Between a gantry's sloping bracket and its pneumatic lift we need a plate that also lets the fitter set the lift's height by 8 mm either way.

Datum: the lift block's foot z = 0, z up along the lift; x = 0 in its middle; the block's mounting face is y = -20.
- Lift block: 112 wide, 110 long, M6 threads at x = ±21, z = 20 and 66, in mid-setting.
- Bracket: a 16 mm thick edge along x = 0, its face at y = -30, with M6 threads at z = 42 and 112. It must not twist on you.
- The lift's end plate, 44 mm deep about y = 0, comes up to z = -4 in mid-setting and must never touch you.

The lift leans 30° from upright. A 5 kg order and the hand load the block's screws with about 10.5 N m, pulling the lower pair off. Dry, indoors. 20 a year.

Adjustment and alignment both sit in this plate, so it is milled from 6061 and anodised: 106 x 136 x 12 mm.

Toward the bracket, a groove 16.1 mm wide and 2 mm deep takes its edge, so two screws can't let the plate twist. Those screws are countersunk into the other face, where the lift block must lie flat.

The block's four M6 screws pass slots with 16 mm of travel, which gives 8 mm either way. Their heads sink into slots 7 mm deep, and 5 mm of metal stays under them. The moment pulls the lower pair with about 10.5 / 0.046 = 230 N, which that section carries easily.

Set 8 mm high, the lift's end plate rises to z = 4 and overlaps the plate's face by 2 mm. A relief 6 mm high and 3 mm deep at the foot lets it come home.

CAD program (FreeCAD, mm):

```python
"""Incline plate."""

import FreeCAD as App
import Part
from FreeCAD import Vector

Y = Vector(0, 1, 0)
BLOCK_T = 40
INCLINE_W, INCLINE_L, INCLINE_T, INCLINE_GROOVE = 106, 136, 12, 2
INCLINE_Y = -BLOCK_T / 2 - INCLINE_T
RELIEF_H, RELIEF_DEPTH = 6, 3  # the end plate rises into it when the lift is set high in its slots
GUSSET_T = 16
CLEAR = {3: 3.4, 4: 4.5, 5: 5.5, 6: 6.6, 8: 9}
COUNTERBORE = {4: 8, 5: 10, 6: 11}

INCLINE_SCREWS = [Vector(0, -BLOCK_T / 2, z) for z in (42, 112)]
BLOCK_SCREWS = [Vector(x, INCLINE_Y + 7, z) for x in (-21, 21) for z in (20, 66)]


def about(middle, size):
    return (middle - size / 2, middle + size / 2)


def block(x, y, z):
    """A block between three pairs of limits."""
    return Part.makeBox(*(max(v) - min(v) for v in (x, y, z)), Vector(min(x), min(y), min(z)))


def countersunk(shape, places, d, depth):
    """For ISO 10642: 90 degrees, 2.24 d across."""
    hole_r, sink_r = CLEAR[d] / 2, 1.12 * d
    for p in places:
        shape = shape.cut(Part.makeCone(sink_r, hole_r, sink_r - hole_r, p, -Y))
        shape = shape.cut(Part.makeCylinder(hole_r, depth, p, -Y))
    return shape


def window(x, y, z, radius=2):
    """A rounded rectangle through a span of y."""
    box = block(x, y, z)
    corners = [e for e in box.Edges if abs(e.Vertexes[0].Y - e.Vertexes[1].Y) > 0.01]
    return box.makeFillet(radius, corners)


def slots(limits, centres, length, width):
    """Upright slots through a span of y."""
    r, h, y = width / 2, (length - width) / 2, min(limits)
    shapes = []
    for x, z in centres:
        a, b = Vector(x + r, y, z - h), Vector(x + r, y, z + h)
        c, d = Vector(x - r, y, z + h), Vector(x - r, y, z - h)
        outline = Part.Wire([
            Part.LineSegment(a, b).toShape(),
            Part.Arc(b, Vector(x, y, z + h + r), c).toShape(),
            Part.LineSegment(c, d).toShape(),
            Part.Arc(d, Vector(x, y, z - h - r), a).toShape(),
        ])
        shapes.append(Part.Face(outline).extrude(Y * (max(limits) - y)))
    return shapes


SLOT_TRAVEL = 16

face, centres = -BLOCK_T / 2, [(p.x, p.z) for p in BLOCK_SCREWS]
plate = window(about(0, INCLINE_W), (INCLINE_Y, face), (0, INCLINE_L))
plate = plate.cut(block(about(0, GUSSET_T + 0.1), (INCLINE_Y, INCLINE_Y + INCLINE_GROOVE), (0, INCLINE_L)))
plate = plate.cut(block(about(0, INCLINE_W), (face - RELIEF_DEPTH, face), (0, RELIEF_H)))
for slot in slots((INCLINE_Y, face), centres, SLOT_TRAVEL + CLEAR[6], CLEAR[6]):
    plate = plate.cut(slot)
for slot in slots((INCLINE_Y, BLOCK_SCREWS[0].y), centres, SLOT_TRAVEL + COUNTERBORE[6], COUNTERBORE[6]):
    plate = plate.cut(slot)
plate = countersunk(plate, INCLINE_SCREWS, 6, INCLINE_T)

result = plate.removeSplitter()
Part.show(result)
```
